A light stand stands on studio floors, parquet and paving, on the open ends of three tubular legs. Each end needs a foot.

- Leg: aluminium tube, 19.05 mm outside and 17.25 mm inside; the bore may vary by 0.2 mm.
- The leg leans 48 degrees from vertical when open, so the foot stands on its edge. It carries up to 31 N.
- It must not slip, mark the floor or come off when the stand is dragged.
- It is pushed in by hand at the bench, without glue.
- It may be at most 20 mm across, so that it does not catch as the legs fold, and may add up to 10 mm to the leg.
- Three per stand: 30,000 a year, black.

Grip and a scattered bore both call for something soft, so the foot is moulded in TPE.

The cap is 19.05 mm across, flush with the leg, and 5 mm high. Its lower edge has a 3 mm radius, because the leaning leg stands on that edge and a sharp one would wear and tear first.

A 16 mm shank goes into the tube. Its body is 16.45 mm, clear of the bore, and three ribs are 17.85 mm. They are squeezed by 0.3 mm on each side, which still leaves a grip when the bore is 0.2 mm large. The ribs taper towards the open end, so they go in more easily than they come out.

The shank is hollow, with a wall of about 2.5 mm. The wall gives as the ribs pass, and the moulding cools evenly. A 3 mm sole closes it.

The part in CadQuery (millimetres):

```python
"""Foot. A cap flush with the leg; its soft ribs are drawn free, and are squeezed in the leg's bore."""

import cadquery as cq

LEG_D = 19.05
LEG_WALL = 0.9
EDGE = 0.5
BLEND = 0.8
FOOT_H, FOOT_ROUND = 5, 3
FOOT_SHANK, FOOT_WALL, FOOT_SOLE, FOOT_DRAFT = 16, 2.5, 3, 1
RIBS, RIB_PITCH, RIB_H, RIB_W, RIB_SQUEEZE = 3, 4, 0.7, 1.2, 0.3
FOOT_SHANK_R = LEG_D / 2 - LEG_WALL + RIB_SQUEEZE - RIB_H


def foot_hollow():
    top = cq.Plane(origin=(0, 0, FOOT_SHANK), xDir=(1, 0, 0), normal=(0, 0, -1))
    return (
        cq.Workplane(top)
        .circle(FOOT_SHANK_R - FOOT_WALL)
        .extrude(FOOT_SHANK + FOOT_H - FOOT_SOLE, taper=FOOT_DRAFT)
        .edges(cq.selectors.DirectionMinMaxSelector(cq.Vector(0, 0, 1), False))
        .fillet(BLEND)
    )


foot = (
    cq.Workplane("XY")
    .circle(LEG_D / 2)
    .extrude(-FOOT_H)
    .faces("<Z")
    .edges()
    .fillet(FOOT_ROUND)
    .union(cq.Workplane("XY").circle(FOOT_SHANK_R).extrude(FOOT_SHANK))
)

rib = (
    cq.Workplane("XZ")
    .polyline([
        (0, -RIB_W),
        (FOOT_SHANK_R + RIB_H, -RIB_W),
        (FOOT_SHANK_R + RIB_H, 0),
        (FOOT_SHANK_R, RIB_W),
        (0, RIB_W),
    ])
    .close()
    .revolve(360, (0, 0), (0, 1))
)
for k in range(RIBS):
    foot = foot.union(rib.translate((0, 0, RIB_PITCH * (k + 1))))

# every edge at the shank's radius: the rib roots, the cap's corner and the open end
foot = foot.edges(cq.selectors.RadiusNthSelector(-3)).fillet(EDGE)

result = foot.cut(foot_hollow())
```
